Please design the strainer for a submerged pump that feeds two 6 mm water jets. Bits of cork, label or tubing fall into lab tanks, and anything that could block a jet must stay out. The pump's casing ends in a neck that points straight down: M40x1.5 outside, 9 mm long, with a 33 mm bore. Measure from the shoulder above that thread. The tank's floor lies 31 mm below it. The pump draws about 59 L/min, and the strainer shouldn't choke it. The part stays in water of 6 to 25 °C with some ethanol in it, and it has to come off for cleaning. The volume is 5,000 a year.

What gets through the strainer must also get through a 6 mm jet, so its 42 openings are 4 mm square and measure 5.7 mm from corner to corner. Long slots of the same width would stop thick bits but not flat ones: a slot that opens 9.5 mm up the wall and 8.5 mm across the floor lets in a chip of cork 3 mm thick and 9 mm wide, which can block a jet. Two rings, of 8 and 14 openings, go through the floor. A third, of 20, opens 4 mm up the wall, so water can still enter from the side if dirt gathers underneath. Together they open about 6.6 cm² at the cup's inner face, against the 8.6 cm² of the neck's 33 mm bore. At 59 L/min, or 983 cm³/s, water passes them at about 1.5 m/s, a velocity head of only 0.11 m. The part is a cup 24 mm deep, which leaves 7 mm above the tank's floor. It screws onto the neck by an M40x1.5 thread, so it comes off for cleaning. PP suits water and ethanol, and injection moulding forms thread and openings in one shot. The openings are all cored from below and drafted along the axis, so the tool needs no side slides for them.

CAD program (CadQuery, mm):

```python
"""Inlet screen."""

import math
import cadquery as cq

EYE_THREAD = 40
JOINT_L = 9


def tan(degrees):
    return math.tan(math.radians(degrees))


def basket(thread, height, rings):
    """A cup with rings of square openings, that screws on from below."""
    top_r = (thread + 5.5) / 2
    cup = (
        cq.Workplane("XZ")
        .polyline(
            [
                (0, -height),
                (top_r - height * tan(3), -height),
                (top_r, 0),
                (thread / 2, 0),
                (thread / 2, -JOINT_L - 0.5),
                (thread / 2 - 1.5, 2.5 - height),
                (0, 2.5 - height),
            ]
        )
        .close()
        .revolve(360, (0, 0), (0, 1))
    )
    # drafted openings, 4 mm square: the outer ring opens 4 mm up the wall, the others only the floor
    for k, count in enumerate(rings):
        cutters = (
            cq.Workplane("XY", origin=(0, 0, -height))
            .polarArray(thread / 2 - 5.5 * k, 0, 360, count)
            .rect(4, 4)
            .extrude(2.5 + 4, taper=0.7)
        )
        cup = cup.cut(cutters)
    return cup


SCREEN = (EYE_THREAD, 24)

result = basket(*SCREEN, (20, 14, 8))
```
